The rear caster of a three-wheeled plow robot swivels in this housing. It holds two sealed 6004 bearings (20 × 42 × 12 mm): from its lower end as datum, one starts at 0 and the other at 58 mm. The caster's stem and nut reach 93 mm up, and a plug made for a 42 mm bore closes the top. The robot's tail is a 6 mm plate that meets the housing between 56 and 62 mm up, with an upright rib below it. A knock on the wheel loads the bearings sideways with 2.6 kN below and 2.1 kN above, in slush and salt. Yearly need: 60.

Two bearings in line, a closed top and a welded tail all suit a turned tube. I start from thick-walled S235 tube, finished 48 mm outside and 94 mm long.

Each bearing seat is bored to 41.98 mm, so the outer rings press in. Between them the bore is 37 mm, which leaves a 2.5 mm shoulder for each ring to stop against. The wall over the seats is 3 mm. Pressure there is only 2,600 / (42 × 12) = 5 MPa.

Above the upper bearing the same bore runs on for 24 mm. It lets the bearing in from the top, gives the nut room, and takes the plug. Chamfers of 0.5 mm at both ends start the bearing and plug straight.

The tail plate's weld lies right over the upper seat and will pull it out of round, so that seat is bored to size after welding.

CAD program (build123d, mm):

```python
"""Caster sleeve. Seats for two 6004 bearings."""

from build123d import *

SLEEVE_D = 48
SLEEVE_L = 94
SLEEVE_BORE = 37
SLEEVE_HEAD = 24
SWIVEL_BEARING = (20, 42, 12, 27)
TIGHT = 0.02
SLEEVE_SEAT = SWIVEL_BEARING[1] - TIGHT
BASE = (Align.CENTER, Align.CENTER, Align.MIN)
HANG = (Align.CENTER, Align.CENTER, Align.MAX)
LEAD_IN = 0.5

seat, width = SLEEVE_SEAT / 2, SWIVEL_BEARING[2]
with BuildPart() as sleeve:
    Cylinder(SLEEVE_D / 2, SLEEVE_L, align=BASE)
    Cylinder(SLEEVE_BORE / 2, SLEEVE_L, align=BASE, mode=Mode.SUBTRACT)
    Cylinder(seat, width, align=BASE, mode=Mode.SUBTRACT)
    with Locations((0, 0, SLEEVE_L)):
        Cylinder(seat, SLEEVE_HEAD + width, align=HANG, mode=Mode.SUBTRACT)
    ends = sleeve.edges().filter_by(GeomType.CIRCLE).group_by(Axis.Z)
    chamfer(ends[0] + ends[-1], LEAD_IN)

result = sleeve.part
```
